When a small drone lands on its chin, a clear camera fairing takes the blow, and this part passes it on to the body. The fairing's flange is 104 × 58 mm with 6 mm corners, and has 2.4 mm holes on a 92 × 48 mm rectangle about its centre. Its open mouth is 98 × 52 mm inside, with 19 mm corners, and must stay clear for the camera. The part sits in a belly opening of 104.4 × 58.4 mm. A flat tray lies 8.4 mm above the flange. Camera leads, up to 8 mm wide and 4 mm high in all, leave aft at the centre, just under the tray. Assume 260 N upward in a landing, often on wet grass. The fairing is taken off for repairs. 200 a year.

The shortest path for 260 N is straight up, so the part is a plain ring that fills the 8.4 mm between flange and tray. It bears on about 1,200 mm², which is 0.2 MPa, and its outer edge is glued into the belly opening as well.

Printed ASA suits it: the belly glues to it well, and tapping screws hold in it. It is printed on the face that meets the fairing, which therefore comes out flat.

The opening follows the fairing's mouth, so the sides are only 3 mm wide. The mouth's 19 mm corners leave thick corners in the ring, and the four 1.7 mm pilot holes sit there with at least 3 mm of material round them. A gap 10 mm wide and 5 mm high in the top of the aft side lets the leads out. The 3.4 mm below it keeps the ring closed.

The part in CadQuery (millimetres):

```python
"""Fairing ring. Leads the landing load from the fairing into belly and tray."""

import cadquery as cq

FLOOR_Z = 36
PILOT = 1.7
FAIRING_MOUTH = (100, 54)
FAIRING_R = 20
FAIRING_Z, FAIRING_FLANGE, FAIRING_SCREWS, FAIRING_WALL = 27.6, (104, 58, 6), (92, 48), 1

height = FLOOR_Z - FAIRING_Z
length, width, corner = FAIRING_FLANGE

opening = (
    cq.Workplane("XY")
    .rect(*(size - 2 * FAIRING_WALL for size in FAIRING_MOUTH))
    .extrude(height)
    .edges("|Z")
    .fillet(FAIRING_R - FAIRING_WALL)
)

# camera leads
leads = (
    cq.Workplane("XY", origin=(-length / 2, 0, height))
    .rect(10, 10)
    .extrude(-5)
)

result = (
    cq.Workplane("XY")
    .rect(length, width)
    .extrude(height)
    .edges("|Z")
    .fillet(corner)
    .faces(">Z")
    .workplane(origin=(0, 0, 0))
    .rarray(*FAIRING_SCREWS, 2, 2)
    .hole(PILOT)
    .cut(opening)
    .cut(leads)
)
```
